A wire feeder rides behind the elbow of a welding robot on a two-piece bracket; this is the lower piece, fixed to the elbow. The elbow's flat pad has M6 threads in two rows, the second 46 mm behind the first, each with one thread 14 mm to the near side and one 3 mm to the far side of the feeder's centreline. The pad ends 62 mm behind the first row. The upper piece is a downward channel, 62 mm wide inside, with its underside 59 mm above the pad. Its M4 screws come in from both sides, 32 mm above the pad, at 28 and 124 mm behind the first row. The feeder weighs 4.2 kg, centred 132 mm above the pad and 128 mm behind the first row, and sees up to 3 g. Volume is 300 a year.

Screws from both sides ask for two upright legs, and the feeder hangs well behind the pad, so the piece is an upward channel. It is laser cut from 4 mm S235 and bent twice.

Outside it is 61.6 mm wide, which leaves 0.2 mm at each side within the upper channel. The legs stand 39.7 mm high where the M4 screws enter and drop to about 19 mm beyond. The 4 mm wall holds the M4 threads directly.

At 3 g the feeder pulls with 125 N. At the pad's edge that makes 125 × 0.066 = 8 N m, about 3 MPa in the channel. Sideways it is 16.5 N m over threads only 17 mm apart, or roughly 0.5 kN on each M6 screw, which they hold easily. The floor runs on to the rear as a 38 mm wide tongue.

CAD program (CadQuery, mm):

```python
"""Feeder base.

z = 0 is the pad's face, x = 0 the feeder's centreline, with the near side at +x. y runs forward, and the first row of M6 threads is at y = 14.
FEEDER_PAD and SHELF_BOLT_Z are heights from the forearm's axis; only their difference counts here.
"""

import math
import cadquery as cq

CLEAR = {2.5: 2.9, 3: 3.4, 4: 4.5, 5: 5.5, 6: 6.6, 8: 9, 10: 11, 12: 13.5, 16: 18}


def grid(first, second):
    return [(a, b) for a in first for b in second]


def bend_loss(t):
    """From the line of a square bend to the outside of its leg."""
    return 2 * t - math.pi / 4 * 1.38 * t


FEEDER_PAD = -124
FEEDER_SCREWS = grid((-32, 14), (-14, 3))
SHELF_HALF = 34
SHELF_T = 3
BASE_T = 4
LEG_PLAY = 0.2
BASE_LOSS = bend_loss(BASE_T)
BASE_BEND = SHELF_HALF - SHELF_T - LEG_PLAY - BASE_LOSS
SHELF_BOLTS, SHELF_BOLT_Z = (-110, -14), -92

BASE_HALF = SHELF_HALF - SHELF_T - LEG_PLAY
LEG_LOW = 15 + BASE_LOSS
LEG_HIGH = 36 + BASE_LOSS
ROUNDING = 1.5

# The channel: side outline, outer bends, then the space between the legs
inside = (
    cq.Workplane("XY")
    .box(2 * (BASE_HALF - BASE_T), 400, 100, centered=(True, True, False))
    .edges("|Y and <Z").fillet(BASE_T)
    .translate((0, 0, BASE_T))
)
channel = (
    cq.Workplane("YZ")
    .polyline([(-160, 0), (-160, LEG_LOW), (-128, LEG_LOW), (-124, LEG_HIGH),
               (0, LEG_HIGH), (4, LEG_LOW), (26, LEG_LOW), (26, 0)])
    .close()
    .extrude(BASE_HALF, both=True)
    .edges("|X and (not <Z)").fillet(ROUNDING)
    .edges("|Y and <Z").fillet(2 * BASE_T)
    .cut(inside)
)

# The flat tongue at the rear
tongue = (
    cq.Workplane("XY", origin=(0, -185, 0))
    .box(2 * (BASE_BEND - 8), 25, BASE_T, centered=(True, False, False))
)
base = (
    channel.union(tongue)
    .edges("|Z")
    .edges(cq.selectors.BoxSelector((-20, -186, 0), (20, -159, BASE_T)))
    .fillet(ROUNDING)
)

# Clearance holes in the floor, threads in the legs
screws = (
    cq.Workplane("XY")
    .pushPoints([(-y, x) for x, y in FEEDER_SCREWS])
    .circle(CLEAR[6] / 2)
    .extrude(BASE_T)
)
threads = (
    cq.Workplane("YZ")
    .pushPoints([(y, SHELF_BOLT_Z - FEEDER_PAD) for y in SHELF_BOLTS])
    .circle(4 / 2)
    .extrude(SHELF_HALF, both=True)
)

result = base.cut(screws).cut(threads)
```
